Graphite heater rings hang inside a furnace's steel casing on metal pins. A sleeve on each pin keeps the graphite at its distance and insulated from the pin. There are 24 in a furnace, 288 a year, all alike.

- The pin is 8 mm thick and screws into the casing, whose inside radius is 742.
- The graphite is 17 thick there, with a hole of 16.5. The sleeve bears on its outer face. A ceramic cap under the pin's head presses on the inner face and must clamp the graphite, not the sleeve.
- In 18 places the pin lies on a radius, and the graphite's outer face is 647 from the furnace's axis.
- In 6 places the pin runs parallel to a radius, 142 beside it, and the face is 631 out.
- Holes of 25 in the insulation let the sleeve through.
- 65 V, vacuum and nitrogen. The furnace works at up to 1315 °C, and its heater rings reach 1400 °C.

On graphite at up to 1400 °C, with 65 V between graphite and pin, the sleeve has to be a ceramic. I take alumina, pressed, turned to shape while still soft, and fired.

It has two diameters. The 24 mm body passes the 25 mm holes in the insulation, and its shoulder carries the graphite. A 16 mm spigot fills the hole in the graphite and keeps the pin from touching its edge. The spigot is 16 long in 17 mm of graphite, so the cap clamps the graphite and never the ceramic.

One length has to serve both kinds of place. On a radius, the casing is √(742² − 12²) − 647 = 94.9 from the shoulder at the body's edge. In the offset places the wall slants, and the near edge has √(742² − 154²) − 631 = 94.8. So the body is 94.8 long.

The bore of 8.6 lets the pin through with 0.3 all round, and leaves 3.7 mm of wall in the spigot.

CAD program (OpenSCAD, mm):

```openscad
// Standoff sleeve.

$fn = 96;

TONGUE_T = 17;

start = 1 - TONGUE_T;
tongue_d = 16;
body_d = 24;
top = 94.8;
bore = 8.6;
eps = 0.01;

difference() {
    union() {
        translate([0, 0, start])
            cylinder(d = tongue_d, h = eps - start);
        cylinder(d = body_d, h = top);
    }
    translate([0, 0, start - eps])
        cylinder(d = bore, h = top - start + 2 * eps);
}
```
